Design the lid over a drone's flight controller. The electronics stand up to 25 mm high on a 60 × 60 mm area in the middle of a flat deck, and satellite signals must reach them from above. From the deck's centre, M3 threads wait at (0, ±91) mm. Screw heads 5.5 mm across at (±91, ±56) mm hold the deck and must stay reachable with the lid on. The pilot needs to see which way is forward, toward −y. The lid meets wind, sun and dew, carries no load, and should be light. We make 300 a year and won't pay for injection tools.

Radio rules out metal, and 300 a year doesn't repay an injection mould, so the lid is vacuum formed from ABS over one raised tool, with a 1.5 mm wall. Forming asks for draft and round edges: the sides lean 3° and the outer edges have 2.5 mm radii.

At 172 mm across it stops 2 mm short of the deck's screw heads. It is 30 mm high, which leaves 28.5 mm under a flat crown 84 mm square. Four roof slopes fall from there to 16.5 mm at the eaves, so the flat area is smaller and water runs off. A router trims the flange down to two 10 mm wide tabs with 3.2 mm holes at ±91 mm. An arrow sunk 0.6 mm into the −y slope shows forward. With all its walls square to the 17.4° slope it wouldn't come straight off the tool: the upper one would hook under by 0.6 × sin 17.4° = 0.18 mm. So that wall is turned to open upward, 3° from upright like the sides. ABS ages in sunlight, but two screws change the lid.

CAD program (FreeCAD, mm):

```python
"""Cover."""

import math

import FreeCAD as App
import Part
from FreeCAD import Vector

M3_CLEAR = 3.2
DECK_EAR = 5
COVER_HALF, COVER_CORNER, COVER_EAVES, COVER_HIGH, COVER_CROWN = 86, 100, 16.5, 30, 42
COVER_WALL, COVER_DRAFT = 1.5, 3
COVER_EDGE = 2.5  # a formed sheet has round edges
COVER_SCREW_Y, COVER_TAB = 91, 10
ARROW_TIP, ARROW_BASE, ARROW_W, ARROW_DEEP = 80, 66, 16, 0.6
BLOCK_R = 4.1
COVER_HOLES = [(0, -COVER_SCREW_Y), (0, COVER_SCREW_Y)]


def bar(right, turn):
    """A long bar along y, turned about z; `right` has the (x, z) points of its section's right half."""
    section = right + [(-x, z) for x, z in reversed(right)]
    points = [Vector(x, -2 * COVER_CORNER, z) for x, z in section]
    face = Part.Face(Part.makePolygon(points + points[:1]))
    return face.extrude(Vector(0, 4 * COVER_CORNER, 0)).rotated(Vector(0, 0, 0), Vector(0, 0, 1), turn)


def cover_body(inset):
    """The cover's outside, or with an inset of one wall the room under it."""
    pitch = math.atan2(COVER_HIGH - COVER_EAVES, COVER_HALF - 1 - COVER_CROWN)
    crown = COVER_CROWN - inset * math.tan(pitch / 2)
    high = COVER_HIGH - inset
    half, corner = COVER_HALF - inset, COVER_CORNER - inset
    draft = math.tan(math.radians(COVER_DRAFT))
    eaves = (crown + high / math.tan(pitch) - half) / (1 / math.tan(pitch) - draft)

    # a square with a hipped roof, whose corners are cut off at the distance `corner` from its centre
    house = [(half, 0), (half - eaves * draft, eaves), (crown, high)]
    corners = [(corner, 0), (corner - COVER_HIGH * draft, COVER_HIGH)]
    body = bar(house, 0).common(bar(house, 90))
    body = body.common(bar(corners, 45)).common(bar(corners, 135)).removeSplitter()
    body = body.makeFillet(COVER_EDGE - inset, [e for e in body.Edges if e.CenterOfMass.z > 1])

    roof = App.Placement(Vector(0, -COVER_CROWN, COVER_HIGH), App.Rotation(Vector(1, 0, 0), math.degrees(pitch)))
    tip, base = ((COVER_CROWN - y) / math.cos(pitch) for y in (ARROW_TIP, ARROW_BASE))
    lean = pitch + math.radians(COVER_DRAFT)  # of the arrow's upper wall, from square to the roof
    outlines = []
    for level in (-ARROW_DEEP, 1):  # the sunken arrow points ahead; its upper wall has the sides' draft
        upper = base + level * math.tan(lean)
        wide = ARROW_W / 2 * (upper - tip) / (base - tip)
        z = level - inset
        points = [Vector(0, tip, z), Vector(wide, upper, z), Vector(-wide, upper, z)]
        outline = Part.Face(Part.makePolygon(points + points[:1]))
        if inset:
            outline = outline.makeOffset2D(inset)
        outlines.append(outline.Wires[0])
    arrow = Part.makeLoft(outlines, True, True)
    return body.cut(arrow.transformed(roof.toMatrix()))


def cover_tabs():
    long = 2 * (COVER_SCREW_Y + DECK_EAR)
    inner = 2 * COVER_HALF - 0.2
    tabs = Part.makeBox(COVER_TAB, long, COVER_WALL, Vector(-COVER_TAB / 2, -long / 2, 0))
    tabs = tabs.fuse(Part.makeBox(3 * COVER_TAB, inner, COVER_WALL, Vector(-1.5 * COVER_TAB, -inner / 2, 0)))
    tabs = tabs.removeSplitter()
    upright = [e for e in tabs.Edges if e.BoundBox.ZLength > COVER_WALL / 2]
    tabs = tabs.makeFillet(BLOCK_R, [e for e in upright if abs(e.CenterOfMass.x) < COVER_TAB])
    for x, y in COVER_HOLES:
        tabs = tabs.cut(Part.makeCylinder(M3_CLEAR / 2, COVER_WALL + 2, Vector(x, y, -1)))
    return tabs


result = cover_body(0).fuse(cover_tabs()).cut(cover_body(COVER_WALL)).removeSplitter()
Part.show(result)
```
